A robot's leads rise through its turning waist, and this fixed tube keeps them apart from the grease and gears around them. Heights count from the underside of the base's deck. The deck has a 52 mm H7 bore, 21 mm long, and is open from below. A rotary seal for a 50 mm shaft sits in the turret between 160 and 168 mm and turns round the tube by ±180° at up to 210°/s. From 74 to 148 mm a gear and its reducer input, bored 53 mm, spin round it. The lead bundle is 36 mm thick and twists as the waist turns. Water may stand in the turret just above the seal and must not run down the leads. We need 1,500 a year.

The tube has to hold itself in the deck, offer a seal track and leave the leads free. It is turned from thick-walled C45 tube between collet and centre, induction-hardened to at least 45 HRC from 155 to 173 mm, where the seal's lip would groove soft steel, then ground and blackened.

The press seat is 52.05 mm over 20 mm, and a 58 mm collar, 4 mm thick, stops it against the deck's underside. Above the seat the outside drops to 50 mm. That is the seal's size, it passes the deck's bore without scraping when the tube is pressed in from below, and it leaves 1.5 mm all round inside the spinning gear.

The 44 mm bore gives the bundle 4 mm all round and leaves a 3 mm wall. Its mouths are chamfered 0.8 mm to spare the jackets. The tube ends 178 mm above the deck's underside, so its rim stands 10 mm over the seal as a dam against water. The nose tapers to 48 mm to lead into the seal's lip.

The model, in CadQuery:

```python
"""Waist tube."""

import cadquery as cq

PRESS = 0.05  # interference of the pressed tubes, ground, in bores of H7
DECK_SEAT = 76
S_SEAT = 100
WAIST_TUBE = (44, 50, 52, 58, 254)  # bore, seal track, press seat, collar, top
SUMP_DEEP = 3

WAIST_COLLAR_T = 4
MOUTH = 0.8


def guard_profile(size, collar_length, seat_length, length):
    """The outside of a cable tube, from its nose to its collar; z = 0 is the collar's shoulder."""
    _, track, press, collar, _ = (v / 2 for v in size)
    press += PRESS / 2
    return [(track - 1, length), (track, length - 3), (track, seat_length + 3), (press, seat_length), (press, 0), (collar, 0), (collar, -collar_length)]


WAIST_TUBE_PROFILE = guard_profile(WAIST_TUBE, WAIST_COLLAR_T, S_SEAT - SUMP_DEEP - DECK_SEAT - 1, WAIST_TUBE[4] - DECK_SEAT)


def guard_tube(profile, bore):
    back, nose, r = profile[-1][1], profile[0][1], bore / 2
    return (
        cq.Workplane("XZ")
        .polyline([*profile, (r + MOUTH, back), (r, back + MOUTH), (r, nose - MOUTH), (r + MOUTH, nose)])
        .close()
        .revolve(360, (0, 0, 0), (0, 1, 0))
    )


result = guard_tube(WAIST_TUBE_PROFILE, WAIST_TUBE[0])
```
